- Stands between a drum stool's steel leg and the stage. Datum: the foot's centre, 23 mm above the floor.
- The leg's end is two steel strips face to face, together 18 × 8 mm. They end in a 9 mm radius about the datum and are straight for 36 mm before it.
- In use the leg comes down at 51° to the floor. While the stool is being opened or folded, that angle changes by 43°.
- Load: up to 603 N.
- It must grip a wooden stage without marking it, keep steel off the floor and stay on when the leg is dragged or packed.
- Folded, there is room for 30 mm outward from the datum.
- Three per stool, 60,000 a year.

Because the leg meets the floor at changing angles, the foot is a round tread about its own centre, 46 mm across and 27 mm wide. Its height changes by only about 0.1 mm with the slope.

Natural rubber gives grip and can hold itself on by squeeze. The pocket is 17.2 × 7.2 mm, 0.8 mm tight on the strips both ways, so it needs no glue or pin. About 14 mm of rubber lies between the strips' end and the floor.

A neck, 33 × 19 mm at its mouth and growing to 44 × 24 mm, wraps 25 mm of the leg and keeps the foot from twisting off. Neck and tread together hold the leg's last 45 mm. Thirteen grooves, 1.2 mm deep and 16° apart, give the tread its edges. With the leg at 51° it stands on the land between two of them.

The foot is compression moulded around a loose blade that leaves the pocket. The pocket is straight, so the blade pulls out along the leg. Marking has to be tested.

The model, in CadQuery:

```python
"""Foot. The leg comes in from -x."""

import cadquery as cq

STRIP_W = 18
LEG_T = 4  # one strip; the leg's end is two of them, face to face
FOOT_R, FOOT_W, FOOT_CROWN, FOOT_EDGE = 23, 27, 1, 2
FOOT_DISH_R, FOOT_DISH = 18, 0.5
TREADS, TREAD_STEP, TREAD_R, TREAD_DEEP = 13, 16, 2.5, 1.2
NECK_FROM, NECK_TO = 36, 11  # from the foot's centre
NECK_MOUTH, NECK_BASE = (33, 19), (44, 24)
FOOT_SQUEEZE = 0.8  # the slot is this much tight on the strips


def foot_slot():
    width = STRIP_W - FOOT_SQUEEZE
    return (
        cq.Workplane("XY")
        .center(-NECK_FROM, 0)
        .slot2D(2 * NECK_FROM + width, width)
        .extrude(LEG_T - FOOT_SQUEEZE / 2, both=True)
    )


mouth = cq.Sketch().rect(*NECK_MOUTH).vertices().fillet(2.5).reset()
base = cq.Sketch().rect(*NECK_BASE).vertices().fillet(2.5).reset()
neck = (
    cq.Workplane("YZ", origin=(-NECK_FROM, 0, 0))
    .placeSketch(mouth, base.moved(cq.Location(cq.Vector(0, 0, NECK_FROM - NECK_TO))))
    .loft()
)

half = (
    cq.Sketch()
    .arc((FOOT_R - FOOT_CROWN, -FOOT_W / 2), (FOOT_R, 0), (FOOT_R - FOOT_CROWN, FOOT_W / 2))
    .segment((0, FOOT_W / 2))
    .segment((0, -FOOT_W / 2))
    .close()
    .assemble()
    .vertices(">X")
    .fillet(FOOT_EDGE)
    .reset()
)
treads = (
    cq.Workplane("XY")
    .polarArray(
        FOOT_R + TREAD_R - TREAD_DEEP,
        -TREAD_STEP * (TREADS - 1) / 2,
        TREAD_STEP * (TREADS - 1),
        TREADS,
    )
    .circle(TREAD_R)
    .extrude(FOOT_W / 2, both=True)
)
dishes = (
    cq.Workplane("XY")
    .pushPoints([(0, 0, FOOT_W / 2), (0, 0, -FOOT_W / 2)])
    .cylinder(2 * FOOT_DISH, FOOT_DISH_R)
)
foot = (
    cq.Workplane("XZ")
    .placeSketch(half)
    .revolve(360, (0, 0, 0), (0, 1, 0))
    .cut(treads)
    .cut(dishes)
    .union(neck)
    .cut(foot_slot())
)

result = foot
```
